We need the floor that carries both track motors in a tracked robot. Measure x rearward from the motors' output axis and y from the carrier's middle.

It lies on two steel box beams, 40 wide, centred at y = ±195. Each gearbox stands on four M10 threads at x = ±60 and y = 95 and 155, mirrored for the other side, and is screwed from below. Each motor must be able to move 5 mm either way along x to tension its belt, which pulls with up to 3.9 kN. A stiff deck ties the gearboxes together on top and puts about 2.5 kN on the pair.

A steel panel, 5 thick and 400 wide, stands across the front with its front face at x = -103. Two 40 × 30 posts stand on the middle line at x = 237 and 347, 40 along x. One plate a year, for a dry hall.

The plate joins beams, panel and posts that are all steel, so it is weldable S235, 6 mm thick, laser-cut for a single piece.

It measures 485 × 410 mm. Its sides end 10 short of the beams' outer edges and its front 5 ahead of the panel, which leaves ledges for fillet welds. The outer row of motor screws is only 20 from the beams, so the belt's pull has a short way into them.

The eight motor holes are slots, 11 wide with 10 between their end centres. That gives an M10 screw the 5 mm of travel each way.

Three windows with 10 mm corners take out 75,000 mm² × 6 mm, or 3.5 kg. They stay clear of the motor feet and the posts. Four 6.6 holes hold the plate on the mill while its cut edges are broken.

The part in CadQuery (millimetres):

```python
"""Base plate. Here the motors' output axis is at x = -112, and z = 0 lies on the beams."""

import cadquery as cq

SIDES = (-1, 1)  # left, right; the robot faces -x
CLEAR = {3: 3.4, 4: 4.5, 5: 5.5, 6: 6.6, 8: 9, 10: 11, 12: 13.5}  # clearance holes, ISO 273


def grid(xs, ys):
    return [(x, y) for x in xs for y in ys]


def rect(x0, x1, y0, y1):
    return [(x0, y0), (x1, y0), (x1, y1), (x0, y1)]


BEAM_Y = 195
BASE_T, MOTOR_AT, TAKE_UP = 6, (-112, 145, 244), 5  # each motor slides in slots to tighten its belt
GEARBOX_FEET = grid((-60, 60), (-50, 10))
PANEL_X = -215


def outline(corners, r, t):
    """A polygon with rounded corners, from z = 0 to t."""
    return cq.Workplane("XY").polyline(corners).close().extrude(t).edges("|Z").fillet(r)


BASE_BOLTS = [(MOTOR_AT[0] + x, s * (MOTOR_AT[1] + y)) for s in SIDES for x, y in GEARBOX_FEET]
BASE_HOLDS = grid((MOTOR_AT[0], 250), (-125, 125))  # they hold it on the mill

base = outline(rect(PANEL_X - 5, 265, -BEAM_Y - 10, BEAM_Y + 10), 5, BASE_T)
for window in [rect(-15, 235, -165, -45), rect(-15, 235, 45, 165), rect(-180, 70, -30, 30)]:
    base = base.cut(outline(window, 10, BASE_T))

result = (
    base
    .faces(">Z").workplane(origin=(0, 0, BASE_T))
    .pushPoints(BASE_HOLDS).hole(CLEAR[6])
    .faces(">Z").workplane(origin=(0, 0, BASE_T))
    .pushPoints(BASE_BOLTS).slot2D(2 * TAKE_UP + CLEAR[10], CLEAR[10]).cutThruAll()
)
```
